Six large bolted joints of a robot arm are each centred by a round spigot. Each also needs something that sets its angle, so that the parts go back as they were.

Both halves of a joint have a reamed 10 mm hole, 13 mm deep from the joint face, between 71 and 258 mm from the spigot's centre. From part to part that distance can differ by up to 0.15 mm between the halves, and the spigot must not be forced off centre by it.

The piece stays in one half when the joint is opened. Play in the turning direction may be 0.1 mm; the axes are zeroed after assembly. The bolts carry the torque. The halves are iron or steel. With six to an arm, we need 2,400 a year.

A plain round pin would fight the spigot as soon as the two distances differ. So the free half is a diamond: it locates round the joint and gives way along the radius.

The pin is 24 mm long, 12 in each half, so it never bottoms in its 13 mm holes. The shank is ground to 10.03 mm and pressed in, and stays put when the joint opens. The head is 9.92 mm, which leaves 0.08 mm of play for the zeroing to take out.

The head is milled to a rhombus with diagonals of 6 and 13.5 mm. Of the round, two lands about 1.65 mm wide remain. Set square to the radius, they let the head shift 0.2 mm each way, more than the 0.15 asked for.

It is turned from tempered 42CrMo4, which stands pressing and repeated fitting. Both ends have a 0.8 mm lead.

The part in CadQuery (millimetres):

```python
"""Main dowel. Its round shank is pressed in below z = 0. Its head is relieved to two lands, which locate along Y and leave 0.2 each way along X."""

import cadquery as cq

DOWEL_LENGTH, PIN_LEAD = {6: 12, 8: 20, 10: 24}, 0.8
DIAMOND_GRIP, DIAMOND_PLAY = 0.03, 0.08  # on a diamond pin's shank, and off its head
DIAMOND_WAIST, DIAMOND_TIPS = 0.6, 1.35  # the diagonals of the rhombus that relieves its head, in diameters

d = 10
half = DOWEL_LENGTH[d] / 2
u, v = DIAMOND_WAIST * d / 2, DIAMOND_TIPS * d / 2

shank = cq.Workplane("XY").circle((d + DIAMOND_GRIP) / 2).extrude(-half).faces("<Z").chamfer(PIN_LEAD)
diamond = cq.Workplane("XY").polyline([(u, 0), (0, v), (-u, 0), (0, -v)]).close().extrude(half)
head = (
    cq.Workplane("XY")
    .circle((d - DIAMOND_PLAY) / 2)
    .extrude(half)
    .faces(">Z")
    .chamfer(PIN_LEAD)
    .intersect(diamond)
)

result = shank.union(head)
```
